- Joins a hollow hand knob to the ball it tilts on and to the three links that turn it. 25 a year.
- Datum: the ball's centre; z toward the hand, angles from the right, in mm.
- Ball: 12 across, on a post from behind. A plastic seat, 14.96 across, lies at z = 0.2 to 7. A cap closes it from behind: spigot 14.96 across, flange 24 across at z = -4.5, three M2 screws at radius 9.5, at 30°, 150° and 270°.
- Links: rod-end balls at radius 18.5, z = -2.5, at 74°, 106° and 195°. Each is 9 long and held by a radial M2 x 14 screw; it needs a flat face at radius 14.
- Knob: seats at z = 20.3 in a recess 20 across and 0.8 deep, with three M2 x 8 screws on a 10 circle. Its hollow is 67 across.
- Loads: 20 N from the hand; at its motor's peak, 48 N in each link while the crank stands square to it, and about 110 N at the ends of the crank's swing.
- Low mass; the links need free space.

One piece holds seat, knob and links, so nothing between them can shift. It is milled from 6061-T6: nose and star from the front, then the socket from behind.

The socket is 15.02 mm across and 7 mm deep beyond the ball's centre, so the seat slides in and bottoms while the cap closes it. A disc of 24 mm, the cap's own size, surrounds it from z = -4.5 to 3.5. The cap's M2 threads, 4.5 mm deep, stand in its ring with about 1 mm of metal toward the socket.

The links need flat faces at radius 14 mm, only 2 mm outside the disc. Three short fingers, 4 mm wide, provide them and leave the space between open. The upper two are joined by a web because they stand close together. Their radial threads run 6.5 mm into the socket, more than the 5 mm of screw that enters.

The nose, 19.96 mm across, centres itself in the knob's recess and carries three M2 threads 6 mm deep.

CAD program (CadQuery, mm):

```python
"""Output plate."""

from math import cos, radians, sin, tan
import cadquery as cq

PITCH = {2: 0.4, 2.5: 0.45, 3: 0.5, 4: 0.7, 5: 0.8, 6: 1.0, 8: 1.25}
POINT = 118


def tapped(m, length):
    """A blind tapped hole as a solid, from the origin up."""
    r = round(m - PITCH[m], 2) / 2
    depth = round(length + 3 * PITCH[m], 1)
    tip = depth + r / tan(radians(POINT / 2))
    return (
        cq.Workplane("XZ")
        .polyline([(0, 0), (m / 2, 0), (m / 2, length), (r, length), (r, depth), (0, tip)])
        .close()
        .revolve(360, (0, 0, 0), (0, 1, 0))
    )


def polar(r, angle, z=0):
    return (r * cos(radians(angle)), r * sin(radians(angle)), z)


def disc(d, z0, z1):
    return cq.Workplane("XY", origin=(0, 0, z0)).circle(d / 2).extrude(z1 - z0)


LEAD = 0.4  # lead-in chamfer of the nose's front end
KNOB_SEAT = 20.3
KNOB_BOLTS = 10
STAR_D, STAR_Z, STAR_NOSE, STAR_FINGER, STAR_REACH, STAR_STUD_Z, STAR_ANGLES = 24, (-4.5, 3.5), 20, 4, 14, -2.5, (106, 74, 195)
SOCKET_D = 15
SOCKET_DEPTH = 7
CAP_BOLTS = 19
KNOB_BOLT_AT = [polar(KNOB_BOLTS / 2, a)[:2] for a in (0, 120, 240)]
CAP_BOLT_AT = [polar(CAP_BOLTS / 2, a)[:2] for a in (30, 150, 270)]


def finger_corner(angle, side):
    x, y, _ = polar(STAR_REACH, angle)
    dx, dy, _ = polar(side * STAR_FINGER / 2, angle + 90)
    return (x + dx, y + dy)


thickness = STAR_Z[1] - STAR_Z[0]
star = disc(STAR_D, *STAR_Z)
for angle in STAR_ANGLES:
    finger = (
        cq.Workplane("XY", origin=(0, 0, STAR_Z[0]))
        .box(STAR_REACH, STAR_FINGER, thickness, centered=(False, True, False))
        .rotate((0, 0, 0), (0, 0, 1), angle)
    )
    star = star.union(finger)

# joins the upper two
web = (
    cq.Workplane("XY", origin=(0, 0, STAR_Z[0]))
    .polyline([(0, 0), finger_corner(STAR_ANGLES[1], 1), finger_corner(STAR_ANGLES[0], -1)])
    .close()
    .extrude(thickness)
)
nose = disc(STAR_NOSE - 0.04, 0, KNOB_SEAT).faces(">Z").edges().chamfer(LEAD)
star = star.union(web).union(nose).cut(disc(SOCKET_D + 0.02, STAR_Z[0], SOCKET_DEPTH))

for angle in STAR_ANGLES:
    plane = cq.Plane(origin=polar(STAR_REACH, angle, STAR_STUD_Z), normal=polar(-1, angle))
    star = star.cut(cq.Workplane(plane).circle(2 / 2).extrude(STAR_REACH - SOCKET_D / 2 + 0.2))

knob_hole = tapped(2, 6).rotate((0, 0, 0), (1, 0, 0), 180)
for x, y in KNOB_BOLT_AT:
    star = star.cut(knob_hole.translate((x, y, KNOB_SEAT)))

cap_hole = tapped(2, 4.5)
for x, y in CAP_BOLT_AT:
    star = star.cut(cap_hole.translate((x, y, STAR_Z[0])))

result = star
```
